- Closes the rear of a 110 mm square stepper motor; carries rear bearing, brake and cable terminals.
- Datum: axis and stator joint face, z rearward; angles from horizontal, x to the right, seen from the rear.
- Stator: bore 66.3; M6 tie screws on a 112 circle at 30° + 90°, reaching z = 15.5. End turns with insulator: from diameter 69.5 to 99.5, to z = 9.5; links on them: to diameter 90.4, z = 10.4.
- Bearing 47 × 14 from z = 3: 116 N radial, 150 N rearward. Rotor gap 0.15.
- Brake: face z = 23, pilot 40.96 × 2.5, M4 screws on a 78 circle at 45°, 165°, 285°; 22 N·m.
- Brake housing: face z = 19, bore 100 × 5 deep, O-ring 97 × 1.5, M5 screws on the 112 circle at 60° + 90°.
- Top, 55 above axis: M3 screws at x ±13.5, z 14 and x ±7.4, z 5.6; M4 earth screw at x 4.1, z 13.4; three leads at x -4.2, z 12.8, in a silicone bush for a 6 mm hole.
- 3,000 yearly.

The shape has a hub, ribs and many holes, and 3,000 a year justify a die: cast A380, with 0.5 mm of stock where it is turned.

The 0.15 mm rotor gap rules the machining. Spigot (66.27 mm, 2 mm high) and bearing seat open to the same side, so one chucking can turn both. A shoulder behind the seat takes the 150 N, and a ring groove in front holds the bearing.

A 100.6 mm cavity clears the end turns. Behind it the wall is 4 mm thick under the brake, and three bosses each hold 10 mm of M4 thread, of which the screws use 7.5. At 39 mm radius, 22 N·m puts 188 N on each.

The 99.9 mm register stands 4 mm high; its groove squeezes the O-ring from 1.5 to 1.2 mm. The top is milled after painting, which leaves bare metal under the earth screw. A 6 mm hole beside it passes the leads.

The part in build123d (millimetres):

```python
"""Rear shield."""

from math import cos, radians, sin, tan
from build123d import *

FRAME = 110
FRONT_L = 21
STACK_L = 120
REAR_L = 19
STACK_END = FRONT_L + STACK_L
ARM_W = 68
NOTCH_R = 12
REAR_EDGE_R = 7
STOCK = 0.5  # on cast faces that are machined
DRAFT, CORE_DRAFT = 1, 2.5
LEAD_IN = 0.5
POCKETS = 6
TIE_PCD = 112
TIE_ANGLE = 30
HOUSING_SCREW_ANGLE = 90 - TIE_ANGLE
CAVITY_D, BAY_SPAN, BAY_W = 100.6, 103, 40  # room for the end turns, and bays that thin the flats
REAR_FLOOR, REAR_DISH_D, REAR_DISH_FLOOR = 16.5, 90, 19
SPIGOT_H, SPIGOT_PLAY = 2, 0.03  # enters the stator's bore
SPIGOT_RELIEF = 0.5  # the rear spigot's turned root lies behind the joint face, clear of the stator's teeth
HUB_CORE_ID = 53
HUB_CORE_OD = 62
HUB_CORE_DRAFT = 2
BEARING_OD = 47
BEARING_W = 14
SEAT_D = BEARING_OD + 0.01  # H7
REAR_BEARING_Z = STACK_END + 3
BORE_GROOVE_D = 49.5
BORE_GROOVE_W = 1.85
LIP_D = 41  # shoulder of the rear bearing, and pilot of the brake
REGISTER_D, REGISTER_H, REGISTER_PLAY = 100, 4, 0.1  # locates the brake housing
ORING_ROOT = 97.6
ORING_GROOVE_W = 2
BOSS_W, BRAKE_BOSS_Z, REAR_WEB_Z, REAR_WEB_T = 8, 13, 13, 4
EARTH_X, EARTH_Z, EARTH_BOSS_Y, EARTH_BOSS_Z = 4.1, 13.4, 46.5, 10.2  # the earth screw stands on the bare pad under the terminal housing
LEAD_X, LEAD_Z, LEAD_HOLE = -4.2, 12.8, 6
ROTOR_D, AIR_GAP = 66, 0.15
BORE_D = ROTOR_D + 2 * AIR_GAP
BRAKE_SCREWS = 3
FIXING_PCD = 78
FIXING_ANGLE = 45
FLAT_GROOVE_W = 3.4
FLAT_GROOVE_DEPTH = 1.5
NOTCH_GROOVE_W = 2.9
NOTCH_GROOVE_DEPTH = 1.2
GROOVE_R = 1
BOX_Z = 155
BOX_L = 28
BOX_W = 37
BOX_WALL = 1.8
BOX_SCREW_X = 13.5
GROMMET_LIP = 0.7
CLAMP_L = 6.2
CLAMP_SCREW_X = 7.4
CLAMP_Z = BOX_Z - BOX_L / 2 + BOX_WALL + GROMMET_LIP + CLAMP_L / 2
FOOT = (Align.CENTER, Align.CENTER, Align.MIN)
HANG = (Align.CENTER, Align.CENTER, Align.MAX)


def slope(angle):
    return tan(radians(angle))


def polar(r, angle):
    return r * cos(radians(angle)), r * sin(radians(angle))


def circle_of(pcd, count, start):
    return [polar(pcd / 2, start + 360 * k / count) for k in range(count)]


def turned_by(corners, angle):
    c, s = polar(1, angle)
    return [(x * c - y * s, x * s + y * c, *r) for x, y, *r in corners]


def mirrored_at(corners, angle):
    """The corners mirrored about the line at that angle, in reverse order."""
    return turned_by([(x, -y, *r) for x, y, *r in reversed(corners)], 2 * angle)


def rounded_path(corners):
    """Each corner as its point, or as the start, middle and end of the arc that rounds it."""
    path = []
    for before, corner, after in zip([corners[-1], *corners], corners, [*corners[1:], corners[0]]):
        p = Vector(*corner[:2])
        if len(corner) == 2:
            path.append([p])
            continue
        a, b = ((Vector(*q[:2]) - p).normalized() for q in (before, after))
        half, r = a.get_angle(b) / 2, corner[2]
        path.append([p + a * r / slope(half), p + (a + b).normalized() * (r / sin(radians(half)) - r), p + b * r / slope(half)])
    return path


def shape_of(corners, plane=Plane.XY):
    path, edges = rounded_path(corners), []
    for here, following in zip(path, [*path[1:], path[0]]):
        if len(here) == 3:
            edges.append(Edge.make_three_point_arc(*here))
        if (here[-1] - following[0]).length > 1e-6:
            edges.append(Edge.make_line(here[-1], following[0]))
    face = Face(Wire(edges))
    return plane * (face if face.normal_at().Z > 0 else -face)


def section(corners):
    """A half section (radius, z) to revolve about z."""
    return shape_of(corners, Plane.XZ)


def level(z):
    return Plane.XY.offset(z)


def cross_corners(arm, notch_r, edge_r, flat_grooves=(), notch_grooves=()):
    """The body's section: a square with notched corners, and cooling grooves if any."""
    a, b = FRAME / 2, arm / 2
    eighth = []
    for at in flat_grooves:
        lo, hi, floor = at - FLAT_GROOVE_W / 2, at + FLAT_GROOVE_W / 2, a - FLAT_GROOVE_DEPTH
        eighth += [(a, lo, 0.4), (floor, lo, GROOVE_R), (floor, hi, GROOVE_R), (a, hi, 0.4)]
    eighth.append((a, b, edge_r))
    for at in reversed(notch_grooves):
        lo, hi, floor = at - NOTCH_GROOVE_W / 2, at + NOTCH_GROOVE_W / 2, b - NOTCH_GROOVE_DEPTH
        eighth += [(hi, b), (hi, floor, GROOVE_R), (lo, floor, GROOVE_R), (lo, b)]
    quarter = [*eighth, (b, b, notch_r), *mirrored_at(eighth, 45)]
    return [c for k in range(4) for c in turned_by(quarter, 90 * k)]


def sectors(inner_d, outer_d, rib, corner_r, z):
    """Six curved pockets between ribs, two of which stand upright."""
    with BuildSketch(level(z)) as pockets:
        Circle(outer_d / 2)
        Circle(inner_d / 2, mode=Mode.SUBTRACT)
        with PolarLocations(outer_d / 4, POCKETS, 90):
            Rectangle(outer_d / 2 + 2, rib, mode=Mode.SUBTRACT)
        fillet(pockets.vertices(), corner_r)
    return pockets.sketch


def core(sketch, depth, draft, floor_r):
    """What a drafted core with a rounded tip leaves free; a negative depth runs toward -z."""
    with BuildPart() as room:
        for face in sketch.faces():
            extrude(face if face.normal_at().Z * depth > 0 else -face, abs(depth), taper=draft)
        fillet(room.edges().group_by(Axis.Z)[-1 if depth > 0 else 0], floor_r)
    return room.part


def raised(d, z, high):
    """Half section of a round boss as cast on the face at z: with stock, draft and a root radius."""
    r, inward = d / 2 + STOCK, -0.4 if high > 0 else 0.4
    root = r + slope(CORE_DRAFT) * abs(high)
    return [(0, z + high), (r, z + high), (root, z, 0.8), (root + 1, z), (root + 1, z + inward), (0, z + inward)]


def cavity_outline(z, bays):
    with BuildSketch(level(z)) as outline:
        Circle(CAVITY_D / 2)
        with Locations(*[Rot(0, 0, angle) * Pos(BAY_SPAN / 4, 0) for angle in bays]):
            Rectangle(BAY_SPAN / 2, BAY_W)
        fillet([v for v in outline.vertices() if min(abs(v.X), abs(v.Y)) > 1], 2)
    return outline.sketch


def fixing_spots():
    return circle_of(FIXING_PCD, BRAKE_SCREWS, FIXING_ANGLE)


def pad_holes():
    """Places (x, z) on the rear shield's top: the M3 threads of the terminal housing and of the cable clamp."""
    return [(side * x, z - STACK_END) for x, z in ((BOX_SCREW_X, BOX_Z), (CLAMP_SCREW_X, CLAMP_Z)) for side in (-1, 1)]


def rear_casting():
    """The rear shield as it leaves the die, which parts at the face toward the stator."""
    face, back, hub, end = -STOCK, REAR_L + STOCK, -SPIGOT_H - STOCK, REAR_L + REGISTER_H + STOCK
    spigot, bore, lip = BORE_D / 2 + STOCK, BEARING_OD / 2 - STOCK, LIP_D / 2 - STOCK
    shoulder = REAR_BEARING_Z + BEARING_W - STACK_END - STOCK
    with BuildPart() as casting:
        extrude(shape_of(cross_corners(ARM_W, NOTCH_R, REAR_EDGE_R), level(face)), back - face, dir=(0, 0, 1), taper=DRAFT)
        # Pad for the terminal housing, and the register for the brake housing
        with BuildSketch(level(face)):
            with Locations((0, FRAME / 2 - 1)):
                Rectangle(BOX_W + STOCK, 3.6)
        extrude(amount=back - face, taper=DRAFT)
        revolve(section(raised(REGISTER_D, back, REGISTER_H)), Axis.Z)
        add(core(cavity_outline(face, (0, 180, 270)), REAR_FLOOR - face, CORE_DRAFT, 1), mode=Mode.SUBTRACT)
        revolve(section([(0, REAR_FLOOR), (REAR_DISH_D / 2, REAR_FLOOR), (REAR_DISH_D / 2 - 1, REAR_DISH_FLOOR, 1), (0, REAR_DISH_FLOOR)]), Axis.Z, mode=Mode.SUBTRACT)
        # Bearing hub, three ribs that take the brake's screws, and a boss under the earth screw
        root = spigot + slope(2) * (REAR_DISH_FLOOR - hub)
        revolve(section([(0, hub), (spigot, hub), (root, REAR_DISH_FLOOR, 1), (root + 2, REAR_DISH_FLOOR), (root + 2, back), (0, back)]), Axis.Z)
        with BuildSketch(level(BRAKE_BOSS_Z)):
            with PolarLocations(FIXING_PCD / 2 - 1, BRAKE_SCREWS, FIXING_ANGLE):
                SlotCenterToCenter(BOSS_W, BOSS_W)
        extrude(amount=REAR_DISH_FLOOR + 0.3 - BRAKE_BOSS_Z, taper=-4)
        with BuildSketch(level(EARTH_BOSS_Z)):
            with Locations((EARTH_X, EARTH_BOSS_Y)):
                RectangleRounded(BOSS_W - 1, 6, 1.5, align=(Align.CENTER, Align.MIN))
        extrude(amount=REAR_FLOOR + 0.5 - EARTH_BOSS_Z, taper=-CORE_DRAFT)
        revolve(section([(0, hub), (bore, hub), (bore - slope(1.5) * (shoulder - hub), shoulder, 0.8), (lip - 0.4, shoulder), (lip, end), (0, end)]), Axis.Z, mode=Mode.SUBTRACT)
        for start, floor in ((hub, REAR_WEB_Z), (end, REAR_WEB_Z + REAR_WEB_T)):
            add(core(sectors(HUB_CORE_ID, HUB_CORE_OD, 3, 1.8, start), floor - start, HUB_CORE_DRAFT, 0.8), mode=Mode.SUBTRACT)
        # Cored leads for the threads in the eight ears
        for angle, d in ((TIE_ANGLE, 4.6), (HOUSING_SCREW_ANGLE, 3.8)):
            with Locations(*[(*at, face) for at in circle_of(TIE_PCD, 4, angle)]):
                Cone(d / 2, d / 2 - slope(1.5) * (back - face), back - face, align=FOOT, mode=Mode.SUBTRACT)
        with Locations(*[(*at, end) for at in fixing_spots()]):
            Cone(3 / 2 - slope(CORE_DRAFT) * (end - BRAKE_BOSS_Z - 3), 3 / 2, end - BRAKE_BOSS_Z - 3, align=HANG, mode=Mode.SUBTRACT)
    return casting.part


def register_corners(z, way):
    """A register with its O-ring groove, rising from the face at z along way (1 or -1)."""
    r, root, land = (REGISTER_D - REGISTER_PLAY) / 2, ORING_ROOT / 2, (REGISTER_H - ORING_GROOVE_W) / 2
    return [(x, z + way * h) for x, h in [(r, 0), (r, land), (root, land), (root, REGISTER_H - land), (r, REGISTER_H - land),
                                          (r, REGISTER_H - 0.4), (r - 0.4, REGISTER_H)]]


c, far, end = LEAD_IN, FRAME, REAR_L + REGISTER_H
spigot, seat, groove, lip = (BORE_D - SPIGOT_PLAY) / 2, SEAT_D / 2, BORE_GROOVE_D / 2, LIP_D / 2
start = REAR_BEARING_Z - STACK_END
with BuildPart() as shield:
    add(rear_casting())
    # Turned: both joint faces, spigot with its relief, register, bearing seat with its ring groove
    revolve(section([(seat + c, -SPIGOT_H), (spigot - c, -SPIGOT_H), (spigot, c - SPIGOT_H),
                     (spigot, SPIGOT_RELIEF), (spigot + 2, SPIGOT_RELIEF), (spigot + 2, 0), (far, 0), (far, REAR_L),
                     *register_corners(REAR_L, 1), (lip + c, end), (lip, end - c), (lip, start + BEARING_W), (seat, start + BEARING_W),
                     (seat, start), (groove, start), (groove, start - BORE_GROOVE_W), (seat, start - BORE_GROOVE_W),
                     (seat, c - SPIGOT_H)]), Axis.Z, mode=Mode.INTERSECT)
    # Tapped: M6 tie screws, M5 housing screws, M4 for the brake
    with BuildSketch(level(end)):
        with Locations(*circle_of(TIE_PCD, 4, TIE_ANGLE)):
            Circle(6 / 2)
        with Locations(*circle_of(TIE_PCD, 4, HOUSING_SCREW_ANGLE)):
            Circle(5 / 2)
        with Locations(*fixing_spots()):
            Circle(4 / 2)
    extrude(amount=-end, mode=Mode.SUBTRACT)
    # Top, milled bare after painting: seat of the terminal housing, hole for the leads, M4 for the earth, four M3
    top = Plane((0, FRAME / 2, 0), (1, 0, 0), (0, -1, 0))
    with BuildSketch(top):
        Rectangle(FRAME, FRAME)
    extrude(amount=-2, mode=Mode.SUBTRACT)
    with BuildSketch(top):
        with Locations((LEAD_X, LEAD_Z)):
            Circle(LEAD_HOLE / 2)
        with Locations((EARTH_X, EARTH_Z)):
            Circle(4 / 2)
        with Locations(*pad_holes()):
            Circle(3 / 2)
    extrude(amount=9.5, mode=Mode.SUBTRACT)

result = shield.part
```
